Turning a pressure knob should tip a vacuum chuck by a few hundredths of a millimetre. The chuck stands on three air-driven seats, and I need the seat: 36 a year.

Each must rise at least 0.06 mm between 0 and 5 bar, without friction or play, and hold the chuck sideways. Chuck and work weigh 20 kg together. If the table runs onto its stops at 1 m/s, they halt it in 12 mm, and each seat takes 280 N sideways. Someone may also lean on the chuck; that must do no damage.

Datum: the seat's axis, on the flat deck below.

- Deck: four M4 threads on a 35 mm square. Dry air enters by a hole of up to 3 mm, on the axis or 4 to one side of it, parallel to the square's sides.
- Chuck: its underside is 12 above the deck, on a 0.3 shim. An M4 screw on the axis reaches 5.7 into the seat.
- Room: 62 in diameter.

A thin steel membrane moves without sliding, so it has neither friction nor play. Boss, membrane and rim are one piece of 17-4PH, a stainless steel strong enough for a spring. It is turned from bar, and the membrane's faces are milled.

The membrane is 0.5 thick, between a 16 mm boss and a 34 mm bore. On a mean diameter of 25, 5 bar gives 0.5 × 491 = 245 N. I estimate 0.08 mm of stroke, to be tested. Stiffness goes with the cube of thickness, so 0.6 would leave 0.08 × (0.5 / 0.6)³ = 0.046, too little.

The boss hangs 0.1 above the deck. Someone leaning on the chuck lands it there before the membrane bends further. A slot of 20 × 4 under it lets air in from either inlet position.

The rim is 60 across and 7 high; with 4 mm screw heads that makes 11, clear of the chuck by 1. A groove 1.2 deep squeezes a 1.5 O-ring by 20%.

The model, in build123d:

```python
"""Tilt membrane. Five bar lift its boss by 0.08. If someone leans on the chuck, the boss lands on the deck."""

from build123d import *

RIGHT, BACK, UP = Vector(1, 0, 0), Vector(0, 1, 0), Vector(0, 0, 1)
DOWN = -UP
SIDES = (-1, 1)
PITCH = {2: 0.4, 3: 0.5, 4: 0.7, 5: 0.8, 6: 1, 8: 1.25, 10: 1.5, 12: 1.75, 20: 2.5}
CLEAR = {2: 2.4, 3: 3.4, 4: 4.5, 5: 5.5, 6: 6.6, 8: 9, 10: 11, 12: 13.5}
MEMBRANE_D, MEMBRANE_RIM, MEMBRANE_T, MEMBRANE_H, MEMBRANE_STOP = 60, 7, 0.5, 11.7, 0.1
MEMBRANE_SCREWS = [(s * 17.5, e * 17.5) for s in SIDES for e in SIDES]
FOOTED = (Align.CENTER, Align.CENTER, Align.MIN)


def about(size, middle=0):
    return middle - size / 2, middle + size / 2


def facing(at, way, x=None):
    """The place at a point whose z axis points along way."""
    return Location(Plane(origin=Vector(at), z_dir=way, x_dir=x))


def section_plane(axis, at):
    return {"X": Plane.YZ.offset(at), "Y": Plane.XZ.offset(-at), "Z": Plane.XY.offset(at)}[axis]


def push(sketch, axis, span, mode):
    extrude(sketch, amount=max(span) - min(span), dir={"X": RIGHT, "Y": BACK, "Z": UP}[axis], mode=mode)


def block(x, y, z, r=0, axis="Z", mode=Mode.ADD):
    """A block between limits; its edges along axis have the radius r."""
    spans = {"X": x, "Y": y, "Z": z}
    span = spans.pop(axis)
    u, v = spans.values()
    with BuildSketch(section_plane(axis, min(span))) as section:
        with Locations((sum(u) / 2, sum(v) / 2)):
            Rectangle(abs(u[1] - u[0]), abs(v[1] - v[0]))
        if r:
            fillet(section.vertices(), r)
    push(section.sketch, axis, span, mode)


def pocket(x, y, z, r=0, axis="Z"):
    block(x, y, z, r, axis, Mode.SUBTRACT)


def turned(profile, mode=Mode.ADD):
    """A profile of (radius, z), revolved about z."""
    with BuildSketch(Plane.XZ) as section:
        Polygon(*profile, align=None)
    revolve(section.sketch, Axis.Z, mode=mode)


def bosses(points, way, d, length, mode=Mode.ADD):
    with Locations(*[facing(point, way) for point in points]):
        Cylinder(d / 2, length, align=FOOTED, mode=mode)


def holes(points, way, d, depth):
    bosses(points, way, d, depth, Mode.SUBTRACT)


def threaded(points, way, m, depth, pitch=None):
    """Threads that run through, or into a drilling; they are drawn plain, whatever their pitch."""
    holes(points, way, m, depth)


def tapped(points, way, m, depth):
    """Blind threads; the core hole runs three pitches deeper."""
    threaded(points, way, m, depth)
    holes(points, way, round(m - PITCH[m], 1), depth + 3 * PITCH[m])


r = MEMBRANE_D / 2
with BuildPart() as membrane:
    turned([(0, MEMBRANE_STOP), (8, MEMBRANE_STOP), (8, 1), (17, 1), (17, 0), (18, 0), (18, 1.2), (20, 1.2), (20, 0), (r, 0),
            (r, MEMBRANE_RIM), (17, MEMBRANE_RIM), (17, 1 + MEMBRANE_T), (8, 1 + MEMBRANE_T), (8, MEMBRANE_H), (0, MEMBRANE_H)])
    pocket(about(20), about(4), (0, 1))  # the air comes in under the boss
    holes([(x, y, 0) for x, y in MEMBRANE_SCREWS], UP, CLEAR[4], MEMBRANE_RIM)
    tapped([(0, 0, MEMBRANE_H)], DOWN, 4, 7)

result = membrane.part
```
